Two of these vanes slide in one slot across a pump rotor and sweep gas round the first stage.
- The slot is 8 mm wide, in a 50 mm drum. The iron bore is 60 mm across, 70 mm long and 5 mm off the drum's centre, so each vane moves 10 mm in and out every turn.
- Speed is 1,400 rpm, oil-wetted, at an estimated 80 °C.
- Two springs, 4.5 mm outside, push the pair apart. They lie 17.5 and 52.5 mm along the stage and give 17 to 19 N together when 29 to 30 mm long.
- A loose steel pin, 3 mm thick and 40 mm long, guides each spring and must stay captive.
- Gas pushes sideways with up to 0.1 MPa × 10 × 70 mm = 70 N.
- A workshop renews the vanes by hand.
- 6,000 a year.

The vane rubs on iron all its life and is the part meant to be replaced, so it should wear before the bore does. Phenolic laminate is light, slides well in oil and is milled from sheet without a mould.

It is 27 mm high. At full stroke 17 mm stays in the slot, and the two backs never come closer than 5 mm. The tip is a half round of 3.96 mm radius, because the bore meets it at a changing angle. Thickness is 7.92 mm, for 0.08 mm of play. At the slot's mouth the gas load bends it with 70 N × 5 mm on about 730 mm³, or 0.5 MPa.

Laminate swells in heat and damp, by an estimated 0.11 mm more than the stator over this length. I make the vane 69.84 mm long, so it still runs free.

Each 5 mm spring pocket is 12 mm deep: two pockets and the gap give the springs their 29 to 30 mm. A 3.2 mm hole goes 6 mm deeper for the pin, which is too long to drop out of either vane.

CAD program (CadQuery, mm):

```python
"""Long vane."""

from math import radians, tan
import cadquery as cq

FIRST_L = 70
SECOND_L = 35
VANE_T, VANE_H, POCKET_D, POCKET_L = 8, 27, 5, 12
VANE_PLAY, VANE_END_PLAY = 0.08, {FIRST_L: 0.16, SECOND_L: 0.1}  # hot and wet, a long vane grows 0.11 more than its stator
VANE_R = (VANE_T - VANE_PLAY) / 2
GUIDE_D = 3
GUIDE_SINK = 6

length = FIRST_L
rows = (length / 4, 3 * length / 4)

p = (
    cq.Workplane("XY", origin=(0, 0, VANE_END_PLAY[length] / 2))
    .moveTo(0, -VANE_R)
    .lineTo(VANE_H - VANE_R, -VANE_R)
    .threePointArc((VANE_H, 0), (VANE_H - VANE_R, VANE_R))
    .lineTo(0, VANE_R)
    .close()
    .extrude(length - VANE_END_PLAY[length])
)

# spring pockets
p = p.cut(
    cq.Workplane("YZ")
    .pushPoints([(0, z) for z in rows])
    .circle(POCKET_D / 2)
    .extrude(POCKET_L)
)

# guide pin holes
d = GUIDE_D + 0.2
point = d / 2 * tan(radians(20))
guide_hole = (
    cq.Workplane("XY")
    .polyline([
        (POCKET_L, 0),
        (POCKET_L, d / 2),
        (POCKET_L + GUIDE_SINK, d / 2),
        (POCKET_L + GUIDE_SINK + point, 0),
    ])
    .close()
    .revolve(360, (0, 0, 0), (1, 0, 0))
)
for z in rows:
    p = p.cut(guide_hole.translate((0, 0, z)))

result = p
```
